A shaker's table rides on three upright crank pins, and under it at each pin hangs one of these parts with two 6204 bearings (20 x 47 x 14 mm, stainless), 1,800 a year. Measured down from its upper face, which meets the table or three 20 mm rubber mounts, the pin's shoulder carries the inner rings at 31 mm and the crank or its counterweight turns at 37 mm; M6 screws or studs come from above on a 71 mm circle, and a 24 mm washer with an M8 screw on the pin's end must be reached from above. The table is lifted off the pins for cleaning and the bearings must come away with it. At 400 rpm one part may take 730 N sideways and 330 N of weight, in humid air at up to 60 °C that carries ethanol vapour.

Weight presses this part down on its bearings, but lifting the table tries to leave them behind. The two directions get different stops.

At the top a 3 mm lip rests on the upper outer ring and carries the 330 N. Its 40 mm bore lets the washer and end screw through. Below the bearings a standard circlip for a 47 mm bore sits in a groove 49.5 mm across and 1.85 mm wide. It holds the bearings when the table comes off, and it lets them be changed from below.

The seat is 46.97 mm, a press fit of 0.03 mm. Over 40 K aluminium outgrows the stainless ring by about 0.025 mm, which leaves 0.005 mm of it at nominal size. Whether the ring creeps is to be tested. The 58 mm body leaves 4.25 mm of wall at the groove.

The height is 35 mm, 2 mm clear of what turns below. A flange of 84 x 10 mm holds the M6 threads. The part is round and is turned from 6061-T6, which adds little to the swinging mass.

CAD program (FreeCAD, mm):

```python
"""Hub. Hangs mouth down under the table, and holds two 6204 bearings between its lip and a circlip.

Drawn mouth up: z = 0 is the face that is uppermost in use, and z is the depth below it.
"""

from math import cos, radians, sin

import FreeCAD as App
import Part
from FreeCAD import Vector

RACE = 47
RING_W = 14
CLIP_D = 49.5
CLIP_GROOVE = 1.85
HOUSING_H, HOUSING_D, FLANGE_D, FLANGE_H, LIP, LIP_D, HOUSING_PCD = 35, 58, 84, 10, 3, 40, 71
RACE_TOP = LIP + 2 * RING_W


def polar(r, angle, about=(0, 0)):
    return (about[0] + r * cos(radians(angle)), about[1] + r * sin(radians(angle)))


def turned(profile):
    """A round body from (radius, z) points."""
    points = [Vector(r, 0, z) for r, z in profile]
    face = Part.Face(Part.makePolygon(points + points[:1]))
    return face.revolve(Vector(0, 0, 0), Vector(0, 0, 1), 360)


def bolt_circle(d, at=(0, 0)):
    return [polar(d / 2, a, at) for a in (90, 210, 330)]


HOUSING_OUT = [(HOUSING_D / 2 - 1, HOUSING_H), (HOUSING_D / 2, HOUSING_H - 1), (HOUSING_D / 2, FLANGE_H), (FLANGE_D / 2, FLANGE_H), (FLANGE_D / 2, 0)]
RACE_SEAT = RACE - 0.03
HUB_IN = [(RACE / 2 + 0.5, HOUSING_H), (RACE_SEAT / 2, HOUSING_H - 0.5), (RACE_SEAT / 2, LIP), (LIP_D / 2, LIP), (LIP_D / 2, 0)]

hub = turned(HOUSING_OUT + HUB_IN[::-1])
hub = hub.cut(Part.makeCylinder(CLIP_D / 2, CLIP_GROOVE, Vector(0, 0, RACE_TOP)))
for x, y in bolt_circle(HOUSING_PCD):
    hub = hub.cut(Part.makeCylinder(6 / 2, FLANGE_H + 2, Vector(x, y, -1)))

result = hub
Part.show(result)
```
